Between the plastic petrol tank of a hybrid drone and the flat laminate deck that it is strapped to, something must stop chafing and sliding. The full tank weighs on it with 40 N, three times that in a hard landing, and the engine below shakes it at 125 Hz. The tank's underside is flat over 214 x 142 mm, with corners of 18 mm radius, and curves up beyond. Two aluminium plates, 2 mm thick, lie on the deck at its rear corners, from 112 mm outward of the tank's middle, and the tank must not rest on them. Petrol will be spilled here. One per aircraft, 100 a year.

The load is small: 120 N over the tank's floor is about 4 kPa. What settles the material is spilled petrol, so it is nitrile rubber, which also grips both the polyethylene and the deck.

I make it 210 x 138 mm with 18 mm corners. That follows the flat of the tank 2 mm inside its edge, so the floor is carried nearly everywhere and no rubber curls up round it. It also ends 7 mm short of the corner plates.

At 2 mm it is as thick as those plates. The tank's floor already curves upward before it reaches them, so it stays clear. The pad is cut by laser from sheet and glued to the deck, where it stays when the tank comes off.

The model, in CadQuery:

```python
"""Fuel pad."""

import cadquery as cq

FUEL_PAD_T = 2

result = (
    cq.Workplane("XY")
    .box(210, 138, FUEL_PAD_T, centered=(True, True, False))
    .edges("|Z")
    .fillet(18)
)
```
